- The tread under a metal foot plate on which a patient walks in a powered leg frame.
- Datum: the plate's centre line, level with the ankle.
- Plate: flat beneath, 185 mm ahead and 65 mm behind, 120 mm wide; corners rounded by 36 mm at the toe and 14 at the heel. Behind the heel it bends upward from 68 mm.
- Beside it, on the outer side: a lug of the same plate, level with it beneath. It reaches 91 mm off the centre line from 98 mm ahead to 58 mm behind, and tapers back to the 120 mm width at 130 mm ahead and 65 mm behind. In it: flush screw heads, 18 mm across, centred 71 mm off the centre line. They must stay reachable.
- Two M5 threads open through the plate 58 mm ahead, 44 mm to each side.
- Load: up to 1,000 N on one foot, rolling from heel to toe.
- Smooth clinic floors, sometimes damp. The floor must not be marked.
- Left and right feet; 100 a year.

This piece needs grip and quiet, not strength: over the full sole, less its grooves, 1,000 N is only about 0.04 MPa. On the toe's edge, 48 mm long between its rounded corners, it is far more: about 4 MPa if a strip 5 mm wide bears. Solid rubber stands that, sponge rubber would not, and the edges will wear first. A 4 mm sheet of solid rubber, cut to outline and glued on, is enough for the load. The grade must be non-marking, and one sold for its grip in the wet.

A smooth tread would let no water out on a damp floor, and the foot could skid. So grooves run across the underside, 1 mm wide and 1 mm deep, every 10 mm and open at both sides. They have room for a film of water 0.1 mm thick over the whole sole. The first and the last lie 10 mm in from the toe and the heel, so the edges that take the whole load stay unbroken. Once the grooves are worn away, the sole must be renewed.

The outline follows the plate's flat, 250 × 120 mm, right to its edges, save at the lug. At heel strike and toe-off the whole load stands on an edge, and bare metal there would slip and scratch the floor. The lug can stay bare, as the sole's 4 mm hold it off the floor.

It stops where two neighbours need it to. At the heel it ends 3 mm before the upward bend, so no rubber is glued on a curve. At the side it ends 2 mm short of the screw heads, so the foot can be taken apart without peeling the sole.

There are no holes; the sheet also closes the two M5 threads against dirt. Being symmetrical, one blank fits either foot.

The part in CadQuery (millimetres):

```python
"""Sole."""

import cadquery as cq

FOOT_W = 120
TOE = 185
HEEL = 68
SOLE_T = 4
GROOVE = 1  # width and depth
GROOVE_PITCH = 10

sole = (
    cq.Workplane("XY")
    .moveTo((HEEL - 3 - TOE) / 2, 0)
    .rect(TOE + HEEL - 3, FOOT_W)
    .extrude(SOLE_T)
    .edges("|Z and <X")
    .fillet(36)
    .edges("|Z and >X")
    .fillet(14)
)

# Grooves across the underside (z = 0) let water out; the toe's and the heel's edges stay whole
grooves = (
    cq.Workplane("XY")
    .pushPoints([(x, 0) for x in range(GROOVE_PITCH - TOE, HEEL - 3, GROOVE_PITCH)])
    .rect(GROOVE, FOOT_W + 2)
    .extrude(GROOVE)
)

result = sole.cut(grooves)
```
